We need a 90 mm structural member for a small robot kit, 4,000 a year. It fills a 90 mm space between neighbours and must not jam there. The section may not exceed 10 x 10 mm.

M3 screws pass through its middle every 5 mm, counted from one end. Connectors and nuts, all 6 x 2 mm in section, lie along it inside its section, above and below the middle. They also enter from both sides at 10 mm pitch, the first 5 mm from the end. An M3 x 6 screw must clamp one connector, the member and one nut. Nuts have to stay in place before the screw arrives.

In the worst position it is held by screws 40 mm either side of its middle. It is pulled up by 19 N at each of two points 20 mm either side of the middle, 7 mm off its centreline. Indoor use; pupils will reassemble it often.

The 6 mm screw leaves 6 − 2 − 2 = 2 mm for the middle wall. An I-section follows: a 2 mm web, with 6.2 mm channels that guide the 6 mm connectors.

ABS, injection moulded, suits 4,000 a year and repeated assembly. The mould halves form channels and web holes. A side core on each flange forms the slots, 6.2 x 2.25 mm, in two rows beside the web. Each has a 0.3 mm lead-in, and two ribs that leave 5.92 mm, so a nut is gripped by 0.08 mm.

Each end is 0.1 mm short, and the end holes are halved.

Bending is 19 × 20 = 380 N mm. At a slot the second moment is about 234 mm⁴, so the stress is 380 × 5 / 234 = 8 MPa. The 7 mm offset twists each half with 133 N mm, about 6 MPa more in shear. Both are low for ABS.

The model, in build123d:

```python
"""Beam 90, along x with its web in the xy plane. The origin is in its middle; the ends from which holes and slots are counted are those of the 90 mm space, at x = -45 and x = 45."""

import math
from build123d import *

BEAM = 10
WEB = 2
HOLE_PITCH = 5
SLOT_PITCH = 10
HOLE = 3.2  # M3 clearance
STRIP_W, STRIP_T = 6, 2  # section of all brackets and slot nuts
SLOT_PLAY, SLOT_LEAD = 0.25, 0.3  # over the strip's thickness, and the lead-in at each mouth
SLOT_W, SLOT_T = STRIP_W + 0.2, STRIP_T + SLOT_PLAY
RIB_W, RIB_GRIP = 0.8, 0.04  # a crush rib at each end of a slot centres the nut and holds it until it is bolted
DRAFT = 0.6
END_PLAY = 0.1  # off each end of a beam, so that it butts against its neighbour without jamming
LEAN = math.tan(math.radians(DRAFT))


def beam_channels(length):
    """The two open channels beside the web."""
    root, mouth = SLOT_W / 2, SLOT_W / 2 + LEAN * (BEAM - WEB) / 2
    with BuildPart() as channels:
        with BuildSketch(Plane.YZ):
            Polygon((-root, WEB / 2), (root, WEB / 2), (mouth, BEAM / 2), (-mouth, BEAM / 2), align=None)
            mirror(about=Plane.XZ)
        extrude(amount=length / 2, both=True)
    return channels.part


def beam_slots(length):
    """Two rows of slots through both flanges, each with its two crush ribs and its lead-ins."""
    wall, tip, depth = SLOT_W / 2, STRIP_W / 2 - RIB_GRIP, SLOT_LEAD + 0.2
    with BuildPart() as slot:
        with BuildSketch(Plane.XZ):
            Rectangle(SLOT_W, SLOT_T)
            with PolarLocations(0, 2):
                Polygon((tip, 0), (wall, -RIB_W / 2), (wall, RIB_W / 2), align=None, mode=Mode.SUBTRACT)
        extrude(amount=BEAM / 2)
        with BuildPart() as lead_in:
            with Locations((0, depth - BEAM / 2, 0)):
                Box(SLOT_W + 2 * SLOT_LEAD, 2 * depth, SLOT_T + 2 * SLOT_LEAD, align=(Align.CENTER, Align.MAX, Align.CENTER))
            chamfer(lead_in.edges().group_by(Axis.Y)[-1], depth)
        mirror(about=Plane.XZ)
    with BuildPart() as slots:
        with Locations((0, 0, -(WEB + SLOT_T) / 2), (0, 0, (WEB + SLOT_T) / 2)), GridLocations(SLOT_PITCH, 0, length // SLOT_PITCH, 1):
            add(slot.part)
    return slots.part


length = 90

channels, slots = beam_channels(length), beam_slots(length)
end = length / 2 - END_PLAY
edge = end - LEAN * BEAM / 2
with BuildPart() as part:
    with BuildSketch(Plane.XZ):
        Polygon((end, 0), (edge, BEAM / 2), (-edge, BEAM / 2), (-end, 0), (-edge, -BEAM / 2), (edge, -BEAM / 2), align=None)
    extrude(amount=BEAM / 2, both=True)
    add(channels, mode=Mode.SUBTRACT)
    add(slots, mode=Mode.SUBTRACT)
    with GridLocations(HOLE_PITCH, 0, length // HOLE_PITCH + 1, 1):
        Cylinder(HOLE / 2, BEAM, mode=Mode.SUBTRACT)

result = part.part
```
